- Connects a driven shaft to the wheel of a delivery robot. The wheel must come off without disturbing the shaft.
- Datum: the shaft's shoulder ring, 21 mm across; z runs outward along the axis.
- Shaft: 15 mm, ending at z = 39.5, with an M6 thread in its end. Key 5 x 5 x 25 from z = 6 to 31, standing 2 mm proud.
- Wheel disc: back face at z = 42.5, six 5.5 mm holes on a 34 circle. Four M8 nuts on a 70 circle stand 9.2 mm behind it, 15 across corners.
- Centring cap: 21.9 mm across, reaching in to z = 40.5; the M6 screw pulls on it.
- Loads: 24 N m, 360 N down, and 108 N sideways at 140 mm radius.
- Wet and gritty; 20 a year.

Torque comes in through a key and leaves through six screws. On the key, 24 N m / 7.5 mm = 3200 N act on 20 x 2 mm, which is 80 MPa. 6061-T6 bears that, so the hub is turned from bar, its keyway broached, and anodised black against the wet.

The hub is 42.5 mm long, so it reaches from the shoulder ring to the wheel disc. Its neck is 26 mm across and keeps 2.9 mm of metal at the keyway's corners.

At the disc it widens to a flange of 46 x 14 mm. The flange carries the screw circle and still passes 4.5 mm inside the corners of the M8 nuts. Its six M5 threads run right through, and each screw takes 24 / 0.017 / 6 = 235 N.

A recess 22 mm wide and 2 deep centres the cap. The shaft stops 1 mm below its floor, so the end screw pulls the hub tight on the shoulder ring.

The part in build123d (millimetres):

```python
"""Hub."""

import math
from build123d import *

TRACK = 500
RIM_T = 2.5
HUB_PCD = 34
HUB_SCREWS = 6
LEAD_IN = 0.5
EDGE_BREAK = 0.3
HUB_SEAT = 15
KEYS = {5: (3, 2.3), 6: (3.5, 2.8)}
HUB_Y, HUB_NECK, HUB_D, HUB_FLANGE = 205, 26, 46, 14
CAP_D = 22
CAP_SINK = 2
HUB_L = TRACK / 2 - RIM_T - HUB_Y


def ring(pcd, count, start=0):
    return [(pcd / 2 * math.cos(a), pcd / 2 * math.sin(a)) for a in (math.radians(start + k * 360 / count) for k in range(count))]


def drill(d, depth, places):
    with Locations(*places):
        Hole(d / 2, depth)


def turned(*points):
    """Half the section of a round piece, as (radius, z) or (radius, z, chamfer)."""
    with BuildSketch(Plane.XZ) as section:
        Polygon(*[p[:2] for p in points], align=None)
        for p in points:
            if len(p) > 2:
                chamfer(min(section.vertices(), key=lambda v: math.dist((v.X, v.Y), p[:2])), p[2])
    return section.sketch


back, floor = HUB_L - HUB_FLANGE, HUB_L - CAP_SINK
with BuildPart() as hub:
    revolve(turned((HUB_SEAT / 2, 0, EDGE_BREAK), (HUB_NECK / 2, 0, LEAD_IN), (HUB_NECK / 2, back), (HUB_D / 2, back, LEAD_IN), (HUB_D / 2, HUB_L, LEAD_IN), (CAP_D / 2, HUB_L, EDGE_BREAK), (CAP_D / 2, floor), (HUB_SEAT / 2, floor)))
    Box(HUB_SEAT / 2 + KEYS[5][1], 5, HUB_L, align=(Align.MIN, Align.CENTER, Align.MIN), mode=Mode.SUBTRACT)
    drill(5, HUB_FLANGE, [Pos(x, y, HUB_L) for x, y in ring(HUB_PCD, HUB_SCREWS)])  # M5

result = hub.part
```
